- Closes the body of a small camera drone and carries its battery. Datum: body centre, nose toward -y, z = 0 on the plate's underside.
- Rests on posts at (±12.5, -43.5) and (±14.5, 56), M2.5 threads.
- Battery on a 2 mm pad, y = -17 to 30. Strap at y = -1 with 20 N in each of two legs, plus 6 N from the battery.
- Propellers sweep 76 mm circles round (±58, ±45) at about this height.
- A 12 mm camera lens on x = 0 rises about 1 mm above z = 0 near y = -62.
- The battery plug, 10.8 x 5.8 mm, must pass at y = 49.5. Its lead, about 8 mm wide here, stands at x = -2.4.
- A capacitor hangs under the +x edge: one tie at y = 8.5 with a head 4.4 mm square and 3.4 mm tall, one 0.8 mm thick at y = -4, and a 2.5 mm peg at (10.6, 2).
- A radio receiver, 12 x 18.5 mm, is tied on top of the nose, y = -62 to -43.5. Its 1.1 mm antenna cable, with a 2.8 mm plug, comes up through the plate near (-3.2, -35.5).
- No carbon sheet at the maker.

The propellers limit the width and the strap sets the thickness. I make the plate 31 mm wide over most of its length; the blades clear its widest place, at the tail, by about 3.3 mm.

Strap and battery press with 46 N. Taken as one load at the strap, that gives about 37 MPa in 2.5 mm phenolic laminate, at the weakest sections near the middle. So the plate stays nearly whole under the battery, with the lightening windows at and beyond its front edge. The foremost also lets the antenna cable up.

At the nose a 13 mm notch between two prongs lets the lens rise. At the tail a 14 x 6.8 mm slot passes the plug, so the plate lifts off without unsoldering. The lead stands off centre: lift the plate clear of the posts, then slide it 2.4 mm toward -x to bring the slot over the plug.

The larger tie's head sits 1.6 mm deep in a 5 mm square hole. It then stands 1.8 mm proud, below the pad's face. The thin tie lies flush in a 0.8 mm groove. All of this is cut from above in one set-up.

The part in FreeCAD (millimetres):

```python
"""Top plate."""

import math

import FreeCAD as App
import Part
from FreeCAD import Vector

M25_CLEAR = 2.7
TOP_T = 2.5
BODY_HALF = 15.5
FRONT_POST, REAR_POST = (12.5, -43.5), (14.5, 56)
POSTS = [(side * x, y) for x, y in (FRONT_POST, REAR_POST) for side in (-1, 1)]
TOP_OUTLINE = [(6.5, -53, 3), (6.5, -67.5, 2.2), (11.3, -67.5, 2.4), (15, -53, 8), (16.6, -43, 8), (BODY_HALF, -37, 10),
               (BODY_HALF, 42, 20), (17.8, 54, 6), (17.8, 59.3, 3.2), (11.3, 59.3, 3), (10, 52.5, 1.5), (3.5, 57.5, 4)]
WIRE_WINDOW = [(0, -29.5, 1.5), (10.5, -39.5, 1.5)]
ROOF_WINDOW = [(3.5, -13, 1.5), (8, -24, 1.2), (10, -13, 1.5)]  # under the strap and most of the pad the plate has only the capacitor's holes
LEAD_SLOT_Y, LEAD_SLOT_L, LEAD_SLOT_W = 49.5, 14, 6.8  # wide enough for the battery plug, so that the plate lifts off over it
CAP_TIE_X = 10.6
CAP_TIE_Y = 8.5
CAP_TIE_SLOT = 5
CAP_BAND_Y = -4
CAP_BAND_X, CAP_BAND_HOLE, CAP_BAND_GROOVE = 12.6, 2.2, 2  # the band passes down through the top plate, and lies flush in a groove beside the pad
CRADLE_PEG = (10.6, 2)
SMALL_TIE_T = 0.8


def outline(corners):
    """A flat face through corners (x, y, radius)."""
    points = [Vector(x, y, 0) for x, y, _ in corners]
    arcs = []
    for i, (_, _, radius) in enumerate(corners):
        corner = points[i]
        back = (points[i - 1] - corner).normalize()
        ahead = (points[(i + 1) % len(points)] - corner).normalize()
        half_angle = back.getAngle(ahead) / 2
        reach = radius / math.tan(half_angle)
        middle = (back + ahead).normalize() * (radius / math.sin(half_angle) - radius)
        arcs.append((corner + back * reach, corner + middle, corner + ahead * reach))
    edges = []
    for i, (start, middle, end) in enumerate(arcs):
        edges.append(Part.LineSegment(arcs[i - 1][2], start).toShape())
        edges.append(Part.Arc(start, middle, end).toShape())
    return Part.Face(Part.Wire(edges))


def symmetric(half):
    return half + [(-x, y, r) for x, y, r in reversed(half) if x]


def flipped(corners, sx=1, sy=1):
    return [(sx * x, sy * y, r) for x, y, r in corners]


def rounded_rectangle(x, y, length, width, radius):
    """A flat face centred on (x, y)."""
    return outline([(x + sx * length / 2, y + sy * width / 2, radius)
                    for sx, sy in ((-1, -1), (1, -1), (1, 1), (-1, 1))])


def hole(x, y, diameter):
    return Part.makeCylinder(diameter / 2, TOP_T + 2, Vector(x, y, -1))


plate = outline(symmetric(TOP_OUTLINE)).extrude(Vector(0, 0, TOP_T))

windows = [
    outline(symmetric(WIRE_WINDOW)),
    outline(ROOF_WINDOW),
    outline(flipped(ROOF_WINDOW, sx=-1)),
    rounded_rectangle(0, LEAD_SLOT_Y, LEAD_SLOT_L, LEAD_SLOT_W, 1.5),
    rounded_rectangle(CAP_TIE_X, CAP_TIE_Y, CAP_TIE_SLOT, CAP_TIE_SLOT, 1.2),
]
for window in windows:
    window.translate(Vector(0, 0, -1))
    plate = plate.cut(window.extrude(Vector(0, 0, TOP_T + 2)))

for x, y in POSTS + [CRADLE_PEG]:
    plate = plate.cut(hole(x, y, M25_CLEAR))

plate = plate.cut(hole(CAP_BAND_X, CAP_BAND_Y, CAP_BAND_HOLE))
groove = Part.makeBox(BODY_HALF, CAP_BAND_GROOVE, SMALL_TIE_T + 1,
                      Vector(CAP_BAND_X, CAP_BAND_Y - CAP_BAND_GROOVE / 2, TOP_T - SMALL_TIE_T))
plate = plate.cut(groove)

result = plate.removeSplitter()
Part.show(result)
```
